Rain must not run into the electronics box on a leg suit's back, where two uprights and a cable loom pass out through its top. This part shuts that opening. Positions count from the flat plate that closes the box's front, and from the centre line.

- Opening in the 3 mm top wall: 70 mm wide, reaching 20 mm back from the plate, rear corners of 2 mm radius.
- Uprights: 15.9 mm square, against the plate, centred 24 mm either side.
- Loom: 7 mm across, centred 8 mm back and 12.5 mm to the wearer's right.
- Uprights and loom are already in place when the part goes on from behind. The box slides on after it.
- No outside load.
- Ten a year.

A closed-cell foam takes up the play between a printed box and metal bars, and holds no water. It is cut flat by laser from 4 mm sheet, a little thicker than the 3 mm wall that presses against it.

The outline is 1.5 mm larger than the opening at both ends and at the rear, so the box squeezes the foam as it slides on. The front edge is bonded to the plate.

Two slots of the uprights' own width are open at the front, so the seal pushes on from behind. The loom can't be threaded either, as its plugs are on. Its 7 mm hole therefore narrows into a mouth that opens into the right-hand slot. The loom slips in through there, and the upright then stands across the mouth.

The foam alone doesn't keep the rain out. The mouth is still 4.8 mm wide at the upright, so a three-cornered gap of about 1.2 mm² stays open on either side of the round loom, and the 1.5 mm squeeze can't shut it. The foam also only touches the loom and the uprights' inner sides, without pressing on them. So once the box is on, a 4 mm bead of neutral-cure silicone is run from above round the loom, worked in between its wires, and along the inner side of both uprights. It shuts these places, and ends at the uprights' rear edges, 4 mm short of the box, which can still slide off. To change the loom, the bead is cut away and run anew.

The part in build123d (millimetres):

```python
"""Spine seal. Closed-cell foam, which shuts the lower cover's top round the spine bars and the loom.

x points forward and y to the wearer's left. The plate's rear face lies at x = -4, the centre line at y = 0 and the seal's underside at z = 0.
"""

from math import acos, cos, degrees, radians, sin
from build123d import *

SPINE_X = -4
SPINE_Y = 24
SPINE_SIDE = 15.875
NOTCH_X = -24
SEAL_T = 4
SEAL_SQUEEZE = 1.5
BUS_AT = (-12, -12.5)
BUS_D = 7
X, Y, Z = Vector(1, 0, 0), Vector(0, 1, 0), Vector(0, 0, 1)
CUT = Mode.SUBTRACT


def polar(r, angle, about=(0, 0)):
    return about[0] + r * cos(radians(angle)), about[1] + r * sin(radians(angle))


def outline(*corners):
    """A polygon; a third number rounds that corner."""
    points = [c[:2] for c in corners]
    if sum(a[0] * b[1] - a[1] * b[0] for a, b in zip(points, points[1:] + points[:1])) < 0:
        points.reverse()
    with BuildSketch() as s:
        Polygon(*points, align=None)
        for u, v, r in (c for c in corners if len(c) == 3 and c[2]):
            fillet(s.vertices().sort_by_distance((u, v, 0))[0], r)
    return s.sketch


def panel(u, v, r=0):
    return outline((u[0], v[0], r), (u[1], v[0], r), (u[1], v[1], r), (u[0], v[1], r))


def about(half, middle=0):
    return middle - half, middle + half


def egg(u0, r0, u1, r1, v=0):
    """Two circles on one line, with their tangents."""
    a = degrees(acos((r0 - r1) / (u1 - u0)))
    with BuildSketch() as s:
        with BuildLine():
            first = ThreePointArc(polar(r0, a, (u0, v)), (u0 - r0, v), polar(r0, -a, (u0, v)))
            second = ThreePointArc(polar(r1, -a, (u1, v)), (u1 + r1, v), polar(r1, a, (u1, v)))
            Line(first @ 1, second @ 0)
            Line(second @ 1, first @ 0)
        make_face()
    return s.sketch


def pad(sketch, axis, span, mode=Mode.ADD):
    """Extrudes a sketch along an axis over a span. Its coordinates are (y, z), (x, z) or (x, y)."""
    plane, way = {"x": (Plane.YZ.offset(span[0]), X), "y": (Plane.XZ.offset(-span[0]), Y), "z": (Plane.XY.offset(span[0]), Z)}[axis]
    extrude(plane * sketch, amount=span[1] - span[0], dir=way, mode=mode)


SPINE_ROOM = SPINE_Y + SPINE_SIDE / 2 + 0.1
NOTCH_HALF = SPINE_ROOM + 3

with BuildPart() as p:
    pad(panel((NOTCH_X - SEAL_SQUEEZE, SPINE_X), about(NOTCH_HALF + SEAL_SQUEEZE)), "z", (0, SEAL_T))
    fillet(p.edges().filter_by(Axis.Z).group_by(Axis.X)[0], 2.5)
    for y in about(SPINE_Y):
        pad(panel((SPINE_X - SPINE_SIDE, 0), about(SPINE_SIDE / 2, y)), "z", (0, SEAL_T), CUT)
    pad(Pos(*BUS_AT) * Rot(Z=-90) * egg(0, BUS_D / 2, BUS_D, 1), "z", (0, SEAL_T), CUT)  # a bead of silicone shuts what stays open beside the loom

result = p.part
```
